Two posts carry the folding handle of a brass mantel clock. Please design the post; we need 20,000 a year.

Datum: the top face of the clock's cover, on the post's axis.
- The cover is 1 mm thick with a 6.1 mm hole. The post must grip it.
- Below it lies a steel plate, 1.2 mm thick, its top face 4.5 mm under the datum. An M3 × 6 screw comes up through its 3.4 mm hole.
- The handle's arm is a 4 mm brass rod. It enters level from the clock's middle, 6 mm above the datum, and ends 0.7 mm beyond the post's axis. It turns 92.5° each way from upright.
- The arm bends upward 8.8 mm from the axis and higher up leans back over the post, so stay within 8 mm of the axis and below 15 mm.

Worst load: 36 N upward from the arm. The post is in full view in a living room.

The post has to be a bearing, a clamp and an ornament. Free-cutting brass matches the case and can be turned, tapped and cross-drilled from bar.

A 6 mm spigot fits the cover's 6.1 mm hole, and a 10 mm body gives the shoulder that presses on the cover. The spigot is 4.35 mm long, 0.15 mm short of the steel plate, so the screw pulls the shoulder down before the spigot touches.

The arm's bore is 4.1 mm, 6 mm deep and centred 6 mm up. The rod goes in 5.7 mm, leaving 0.3 mm at its end. At 36 N the bearing pressure is 36/(4 × 5.7) = 1.6 MPa, so no bush is needed.

The body is 9.5 mm high, which leaves 1.45 mm over the bore. The M3 thread is 6 mm deep, and its drill point stops about 0.5 mm below the bore. The top edge has a 0.5 mm chamfer. Polish and lacquer finish it, with thread and bore masked.

The part in CadQuery (millimetres):

```python
"""Handle post."""

import math

import cadquery as cq

COVER_T = 1
CLAMP_SINK = 3.5
POST_D = 10
POST_H = 9.5
PIVOT_H = 6
PIVOT_BORE = 4.1
PIVOT_DEPTH = 6
PITCH = {2: 0.4, 3: 0.5}
THREAD_L = 6
EDGE = 0.1
SPIGOT_D = 6
SPIGOT_Z = -COVER_T - CLAMP_SINK + 0.15
CHAMFER = 0.7 / math.sqrt(2)


def drilled(d, depth):
    """What a blind hole takes away along +z, with the drill's point."""
    return (
        cq.Workplane("XZ")
        .polyline([(0, 0), (d / 2, 0), (d / 2, depth), (0, depth + 0.3 * d)])
        .close()
        .revolve(360, (0, 0, 0), (0, 1, 0))
    )


def tapped(d, depth):
    thread = cq.Workplane("XY").circle(d / 2).extrude(depth)
    return drilled(d - PITCH[d], depth + 2 * PITCH[d]).union(thread)


def post_blank():
    blank = (
        cq.Workplane("XZ")
        .polyline([
            (0, SPIGOT_Z),
            (SPIGOT_D / 2 - EDGE, SPIGOT_Z),
            (SPIGOT_D / 2, SPIGOT_Z + EDGE),
            (SPIGOT_D / 2, 0),
            (POST_D / 2 - EDGE, 0),
            (POST_D / 2, EDGE),
            (POST_D / 2, POST_H - CHAMFER),
            (POST_D / 2 - CHAMFER, POST_H),
            (0, POST_H),
        ])
        .close()
        .revolve(360, (0, 0, 0), (0, 1, 0))
    )
    return blank.cut(tapped(3, THREAD_L).translate((0, 0, SPIGOT_Z)))  # spigot and M3 thread


pivot = (
    drilled(PIVOT_BORE, PIVOT_DEPTH)
    .rotate((0, 0, 0), (0, 1, 0), -90)
    .translate((POST_D / 2, 0, PIVOT_H))
)

result = post_blank().cut(pivot)
```
